Four of these carry a drone's spray tank under its frame plate, 800 a year in all. Take the outer face of the tank's rim as x = 0, with inward negative. The plate is 2.5 mm thick, its straight edge is at x = -2, and it offers two M3 threads at x = -20, 14 mm apart. Under it comes a rubber cushion, then the 18 mm high rim, then a second cushion; both are 6 mm deep, 24 mm long, centred at x = -8.5 and squeezed from 5 to 4.4 mm. Below the rim the tank wall steps in by 15 mm. A hard landing loads each hanger with 150 N, amid spray and rinsing water.

The load should hang on metal, not on screws. So the hanger is a channel: its top flange lies on the plate, its web passes outside the rim, and a lower lip carries the tank. The two M3 screws only keep it in place.

The inside height is the stack itself: 2.5 + 4.4 + 18 + 4.4 = 29.3 mm, which sets the cushions' squeeze without adjustment. The web stands 2 mm off the rim. The lip reaches 12 mm under it, covering the cushion and stopping 3 mm short of the tank wall.

A strip 30 mm wide and 3 mm thick has a section modulus of 45 mm³. The 150 N acts 12 mm from the web's middle, so the stress is 40 MPa. I use 5052-H32, which bends well at a 3 mm inside radius; the plate's edge lies clear of that curve. The blank is laser-cut, bent twice and left bare.

The part in FreeCAD (millimetres):

```python
"""Tank hanger. A channel that hooks over the bottom plate and takes the rim between two rubber cushions."""

import FreeCAD as App
import Part
from FreeCAD import Vector

CLEAR = {3: 3.4, 4: 4.5, 6: 6.4}  # clearance holes for M3, M4 and M6
PLATE_T = 2.5
HANGER_W, HANGER_T, HANGER_TOP, HANGER_HOOK, HANGER_GAP, HANGER_BEND = 30, 3, 28, 12, 2, 3
HANGER_BOLTS = [(-20, -7), (-20, 7)]
CUSHION = (6, 24, 5)
CUSHION_SQUEEZE = 0.6
RIM_H = 18
HANGER_INSIDE = PLATE_T + RIM_H + 2 * (CUSHION[2] - CUSHION_SQUEEZE)

inner, outer, low = HANGER_GAP, HANGER_GAP + HANGER_T, -HANGER_T - HANGER_INSIDE
outline = [(-HANGER_TOP, 0), (-HANGER_TOP, -HANGER_T), (inner, -HANGER_T), (inner, low), (-HANGER_HOOK, low), (-HANGER_HOOK, low - HANGER_T), (outer, low - HANGER_T), (outer, 0)]
side = Part.makePolygon([Vector(x, -HANGER_W / 2, z) for x, z in outline + outline[:1]])
hanger = Part.Face(side).extrude(Vector(0, HANGER_W, 0))
for k in (2, 3, 6, 7):
    corner = Vector(outline[k][0], 0, outline[k][1])
    bend = [e for e in hanger.Edges if e.CenterOfMass.distanceToPoint(corner) < 0.001]
    hanger = hanger.makeFillet(HANGER_BEND + HANGER_T * (k > 3), bend)
for x, y in HANGER_BOLTS:
    hanger = hanger.cut(Part.makeCylinder(CLEAR[3] / 2, HANGER_T, Vector(x, y, -HANGER_T)))

result = hanger
Part.show(result)
```
